Two ultrasonic sensors, one looking ahead and one back, need a housing on the right side of a delivery robot, as a guest in front of it sees it, 300 a year. From the robot's centre and the floor, with y to the rear, the sensors sit at x 219, z 803, their faces at y -42 and 30; each case is 15 x 32 mm, framed by a dark pane 2 mm thick that reaches 11 mm inboard, 13 outboard, 36 down and 22 up from the sensor's middle. The curved body panel lies at x 192 at z 786 and x 197 at z 832; at both places, on y 0, a stud's shoulder stands 30 mm out from it, with 6 mm of M4 thread beyond, pointing outward and 5.4 degrees down. The studs are loose standoffs: they are screwed into the housing first, and an M4 screw from inside the panel then holds each. The sensor leads enter by a 12 mm hole at z 803. Guests knock against it, and nothing may pass x 248, where the skirt ends.

Openings in two opposite faces, recessed seats for the panes and bosses inside are too much for a formed sheet. The piece is small, so a modest mould is affordable: ABS, with one slide for each sensor opening.

The shell is open towards the body, and its rim follows the panel's curve. It pulls along the studs' direction, so the bosses leave the mould straight. Front and rear faces have 1.5 degrees of draft. The wall is 3.6 mm, which lets the 2 mm panes lie in it with 1.3 to 1.9 mm of wall still behind them. Their seats are square to y while the faces slope with the draft, so a pane is flush at the sensor's middle, 0.3 mm sunk at its inboard edge and 0.3 mm proud at its outboard edge.

Because the studs reach 30 mm out, the bosses can be short. They are cored and take M4 heat-set inserts.

The outer face stops at x 241, 7 mm inside the skirt's line, so the skirt meets a wall first. The lower outer edge is rounded with 16 mm and the others with 7 mm, for the guests' sake. The top falls outward at about 43 degrees, so nobody can park a cup on it.

The model, in CadQuery:

```python
"""Right pod."""

import math
import cadquery as cq

FRONT = -1
REAR = 1


def polar(radius, angle):
    return (radius * math.cos(math.radians(angle)), radius * math.sin(math.radians(angle)))


SKIN = [
    (0, 248, 253, 253, 2, 2),
    (75, 248, 253, 253, 2, 2),
    (160, 246, 251, 251, 2, 2),
    (240, 243, 248, 247, 2, 2),
    (300, 239, 243, 236, 2, 2),
    (340, 234, 237, 223, 2.05, 2.1),
    (430, 216, 223, 200, 2.45, 2.7),
    (520, 195, 215, 188, 3.4, 3.6),
    (635, 183, 209, 178, 4.8, 4.8),
    (760, 190, 205, 171, 5.2, 5.6),
    (870, 200, 204, 167, 5.5, 6.2),
    (960, 204, 204, 165, 5.5, 6.5),
]
BOND = 0.1
DRAFT = 1.5  # degrees, on moulded pieces
POD_X, POD_Y, POD_Z0, POD_Z1, POD_WALL, POD_CHIN_R = 241, {FRONT: -42, REAR: 30}, 758, 852, 3.6, 16
POD_EYE_X, POD_EYE_Z, POD_EYE_W, POD_EYE_H, POD_WINDOW_T = 219, 803, 15, 32, 2
POD_SCREW_ZS = (786, 832)
POD_PULL = 5.4
POD_STANDOFF = 30


def skin_row(z):
    """The row at any height, on curves that never overshoot the given rows."""
    rates = [[(v - u) / (b[0] - a[0]) for u, v in zip(a, b)] for a, b in zip(SKIN, SKIN[1:])]
    slopes = [rates[0], *([2 * p * q / (p + q) if p * q > 0 else 0 for p, q in zip(a, b)] for a, b in zip(rates, rates[1:])), rates[-1]]
    k = sum(row[0] <= z for row in SKIN) - 1
    h = SKIN[k + 1][0] - SKIN[k][0]
    t = (z - SKIN[k][0]) / h
    return [(1 + 2 * t) * (1 - t) ** 2 * a + t * (1 - t) ** 2 * h * p + t * t * (3 - 2 * t) * b + t * t * (t - 1) * h * q
            for a, b, p, q in zip(SKIN[k], SKIN[k + 1], slopes[k], slopes[k + 1])][1:]


def skin_point(bearing, z):
    """The point of the skin at a bearing from +X and a height."""
    half, front, rear, full_front, full_rear = skin_row(z)
    c, s = polar(1, bearing)
    reach, n = (rear, full_rear) if s > 0 else (front, full_front)
    k = (abs(c) ** n + abs(s) ** n) ** (-1 / n)
    return cq.Vector(half * k * c, reach * k * s, z)


def skin_section(z):
    points = [skin_point(90 + 6 * k, z) for k in range(60)]
    return cq.Wire.assembleEdges([cq.Edge.makeSpline(points, periodic=True, parameters=list(range(61)))])


def plain_skin():
    return cq.Solid.makeLoft([skin_section(z) for z in range(20, 941, 40)])


def pod_screws():
    """Parallel to the pull of the pod's mould."""
    return [
        cq.Location(skin_point(0, z))
        * cq.Location((0, 0, 0), (0, 1, 0), 90 + POD_PULL)
        * cq.Location((0, 0, POD_STANDOFF))
        for z in POD_SCREW_ZS
    ]


def pod_body(inset):
    plan = [
        (x, POD_Y[end] - end * (inset + (x - POD_EYE_X) * math.tan(math.radians(DRAFT))))
        for end in (FRONT, REAR)
        for x in (180, POD_X - inset)[::-end]
    ]
    above = (
        cq.Workplane(cq.Plane(origin=(POD_X, 0, POD_Z1), xDir=(1, 0, -0.95), normal=(0.95, -0.25, 1)))
        .workplane(offset=-inset)
        .rect(400, 400)
        .extrude(200)
    )
    return (
        cq.Workplane("XY")
        .workplane(offset=POD_Z0 + inset)
        .polyline(plan)
        .close()
        .extrude(935 - POD_Z0 - inset)
        .cut(above)
        .edges("|Y and >X")
        .fillet(POD_CHIN_R - inset)
        .edges("not |Y")
        .filter(lambda edge: edge.Center().x > 181)
        .fillet(7 - inset)
    )


def pod_eye_cut(end):
    """The seat of a window, and the opening for the sensor in it."""
    face = cq.Workplane("XZ", origin=(POD_EYE_X, POD_Y[end], POD_EYE_Z))
    out = -end
    seat = (
        face.workplane(offset=-out * POD_WINDOW_T)
        .center(1, -7)
        .rect(24 + 2 * BOND, 58 + 2 * BOND)
        .extrude(out * (30 + POD_WINDOW_T))
        .edges("|Y and >Z")
        .fillet(4)
        .edges("|Y and <Z and <X")
        .fillet(2)
        .edges("|Y and <Z and >X")
        .fillet(12)
    )
    opening = (
        face.rect(POD_EYE_W + 2 * BOND, POD_EYE_H + 2 * BOND)
        .extrude(-out * 8)
        .edges("|Y")
        .fillet(3)
    )
    return seat.union(opening)


housing = pod_body(0).cut(pod_body(POD_WALL))
for place in pod_screws():  # short bosses; standoffs reach from them to the panel
    boss = cq.Workplane(obj=cq.Solid.makeCone(4.6, 5.3, 30).moved(place)).intersect(pod_body(1))
    bore = cq.Workplane(obj=cq.Solid.makeCone(2.4, 1.7, 30).moved(place)).intersect(pod_body(POD_WALL))
    housing = housing.union(boss).cut(bore)
housing = housing.cut(cq.Workplane(obj=plain_skin()))

# Seats for M4 x 6 heat-set inserts.
for place in pod_screws():
    housing = housing.cut(cq.Workplane(obj=cq.Solid.makeCylinder(5 / 2, 9).moved(place)))

for end in (FRONT, REAR):
    housing = housing.cut(pod_eye_cut(end))

result = housing
```
